Eight a year of this piece form the soles of a 7 kg walking robot, each joining an ankle to four load cells that stand on cleats. From the sole's centre, two 5 mm thick ankle arms stand on top, 33 mm ahead and 30 mm behind, each with M2.5 threads in the middle and 10 mm to either side. The cells hang below on M3 screws at ±36 and ±43 mm lengthwise and ±37 mm across, with cleats at ±75 mm and an M3 overload stop above each cell at ±70.5 mm. M3 threads are also needed for a toe piece (71.5 mm ahead, ±8 and ±29 across), a rim (±10 by ±38 and ±74 by ±20) and a circuit board (51.5 mm ahead, ±24). The cells' leads must come up through the sole, the other foot's centre is 100 mm away, and at times the whole weight is on the two front cleats.

All the neighbours bolt to one flat face or the other, so a flat plate is enough: 3 mm 6061-T6, routed in one set-up and anodised black. It is 164 × 92 mm, which covers the cleats and leaves 8 mm between the feet.

At the front ankle arm, 42 mm behind the front cleats, the plate sees 70 × 42 = 2,940 N mm. At the rim's inner threads 40/63 of that is left, on only 42 mm of metal beside the opening: 1,867 / (42 × 3² / 6) is 30 MPa. That leaves plenty for a hard landing.

Two openings, 40 × 44 and 26 × 44 mm, let the leads through and save 23 g a foot. They leave solid strips under both ankle arms.

The cells' screws are countersunk from above, and six plain holes take the ankle's screws from below. Toe piece, rim, board and stops use 18 M3 threads cut in the plate; 3 mm gives six turns, so there are no loose nuts.

The model, in FreeCAD:

```python
"""Foot plate. Its underside lies on z = 0 and its front points to -x; the origin is 3 mm behind the sole's centre."""

import FreeCAD as App
import Part
from FreeCAD import Vector

PLATE = 3  # flat plates, 6061
CORNER_R = 2  # outer corners of the plate
CLEARANCE = {2: 2.4, 2.5: 2.9, 3: 3.4, 4: 4.5}  # ISO 273, medium
SINK_D = {2: 4.5, 2.5: 5.6, 3: 6.7}  # heads of ISO 10642
LARGE_FLANGE = 20
HORN_RISE = 6
IDLER_T = 7
IDLER_GAP = 0.5
ROLL_X = 55.5  # middle of the roll servo
FORK_T = 5
FORK_SCREW = 10
IDLER_BLOCK_X = -26
FORK_FRONT = IDLER_BLOCK_X - IDLER_GAP - IDLER_T  # inner face of the front arm
FORK_REAR = ROLL_X - LARGE_FLANGE - HORN_RISE - FORK_T  # inner face of the rear arm
FOOT_FRONT, FOOT_REAR, FOOT_W = -85, 79, 92
FOOT_MID = (FOOT_FRONT + FOOT_REAR) / 2
CELL_HOLES = (32, 39)
CLEAT_X, CLEAT_Y = 75, 37  # from the middle of the foot
STOP_X = 4.5
GUARD_SCREWS = [(10, -38), (10, 38), (74, -20), (74, 20)]  # from the middle of the foot
TOE_SCREWS = [(-74.5, y) for y in (-29, -8, 8, 29)]
FOOT_BOARD_X = -54.5
FOOT_BOARD_HOLE = 24


def rounded_plate(x, length, width, radius):
    box = Part.makeBox(length, width, PLATE, Vector(x - length / 2, -width / 2, 0))
    return box.makeFillet(radius, [e for e in box.Edges if e.BoundBox.ZLength > PLATE / 2])


def holes(points, d):
    return [Part.makeCylinder(d / 2, PLATE, Vector(x, y, 0)) for x, y in points]


def sunk_holes(points, thread):
    r, sink_r = CLEARANCE[thread] / 2, SINK_D[thread] / 2
    sink_z = PLATE - (sink_r - r)  # 90 degree heads
    return [
        Part.makeCylinder(r, sink_z, Vector(x, y, 0)).fuse(
            Part.makeCone(r, sink_r, PLATE - sink_z, Vector(x, y, sink_z)))
        for x, y in points
    ]


FOOT_BOARD_HOLES = [(FOOT_BOARD_X, -FOOT_BOARD_HOLE), (FOOT_BOARD_X, FOOT_BOARD_HOLE)]
CELL_SCREWS = [(FOOT_MID + i * (CLEAT_X - x), k * CLEAT_Y) for i in (-1, 1) for k in (-1, 1) for x in CELL_HOLES]
STOP_SCREWS = [(FOOT_MID + i * (CLEAT_X - STOP_X), k * CLEAT_Y) for i in (-1, 1) for k in (-1, 1)]
ANKLE_SCREWS = [(x, k * FORK_SCREW) for x in (FORK_FRONT - FORK_T / 2, FORK_REAR + FORK_T / 2) for k in (-1, 0, 1)]

plate = rounded_plate(FOOT_MID, FOOT_REAR - FOOT_FRONT, FOOT_W, CORNER_R)
# for lightness and the cells' leads
plate = plate.cut([rounded_plate(FOOT_MID, 40, 44, 6), rounded_plate(52, 26, 44, 6)])
plate = plate.cut(sunk_holes(CELL_SCREWS, 3))
plate = plate.cut(holes(ANKLE_SCREWS, CLEARANCE[2.5]))
tapped = TOE_SCREWS + STOP_SCREWS + [(FOOT_MID + k * x, y) for x, y in GUARD_SCREWS for k in (-1, 1)] + FOOT_BOARD_HOLES
plate = plate.cut(holes(tapped, 3))

result = plate
Part.show(result)
```
